Cold, low-pressure helium has to cross a capsule full of hot, compressed helium to reach the pump's cylinder inside.

Radii are from the capsule's axis; everything lies on one radial line, at the cylinder's mid-height.

- Cylinder: grey iron, outside radius 65.98, with a 16 mm hole whose shoulder lies at radius 49. A 14 mm passage leads on from there.
- Capsule: mild steel, outside radius 70, wall 4, with a 17 mm hole.
- Suction pipe: copper, 12 outside and 9.6 inside; its end stands at radius 85.
- Flow: 85 l/min of helium at 8 bar, with 0.4 l/min of oil.
- Pressure: 21 bar around the part inside the capsule, 26 at worst. Nothing may leak into the suction gas or out to the room.
- It goes in from outside, after the pump.
- 300 a year.

This connection must seal twice: in the iron cylinder and at the capsule's wall. Iron is poor to weld, so the inner end is a press fit and only the outer joint is welded. Mild steel S235 suits the weld and takes a brazed copper pipe. All its surfaces are round, so it is turned from bar.

The inner end is 16.04, or 0.04 over its hole, and grips over about 14 mm of iron. A taper 1.5 long starts it straight. A collar 21 across and 2 thick lands on the capsule and covers the 17 mm hole by 2 mm all round, ready for the weld. The tip then stands 1 mm short of the cylinder's shoulder, so the collar always seats.

The bore is 10, slightly wider than the pipe, and the gas passes at 18 m/s (1.42 l/s / 78.5 mm²). At the outer end a socket of 12.1, 10 deep, holds the pipe with 0.1 mm for the braze. That makes the piece 45 long.

The model, in OpenSCAD:

```openscad
// Suction stub. Its tip, at radius 50, is at z = 0, and z points outward from the capsule's axis.

$fn = 96;

LEAD_IN = 0.5;  // chamfer at the socket's mouth and round the outer end
LOW_TUBE = [12, 1.2, 30, 10];  // suction pipe: outside, wall, bend radius, socket depth
BRAZE_PLAY = 0.1;
SHELL_D = 140;
STUB_D = 16;
STUB_R = [50, 95];
STUB_COLLAR = [21, 2];
STUB_L = STUB_R[1] - STUB_R[0];
PRESS = 0.04;
LOW_GALLERY = 10;
eps = 0.01;

// A section given as diameter, height, revolved about z.
module turned(corners) {
    rotate_extrude()
        polygon([for (c = corners) [c[0] / 2, c[1]]]);
}

// Socket for a tube, open at the top, with its mouth at height z.
module socket(tube, z) {
    d = tube[0] + BRAZE_PLAY;
    translate([0, 0, z - tube[3]])
        cylinder(d = d, h = tube[3] + eps);
    translate([0, 0, z - LEAD_IN])
        cylinder(d1 = d, d2 = d + 2 * (LEAD_IN + eps), h = LEAD_IN + eps);
}

function stub_outside() =
    let (d = STUB_D + PRESS,
         collar = STUB_COLLAR[0],
         height = STUB_COLLAR[1],
         skin = SHELL_D / 2 - STUB_R[0])
    [
        [d - 1, 0],
        [d, 1.5],
        [d, skin],
        [collar, skin],
        [collar, skin + height],
        [STUB_D, skin + height],
        [STUB_D, STUB_L - LEAD_IN],
        [STUB_D - 2 * LEAD_IN, STUB_L]
    ];

module stub() {
    difference() {
        turned(concat([[LOW_GALLERY, 0]], stub_outside(), [[LOW_GALLERY, STUB_L]]));
        socket(LOW_TUBE, STUB_L);
    }
}

stub();
```
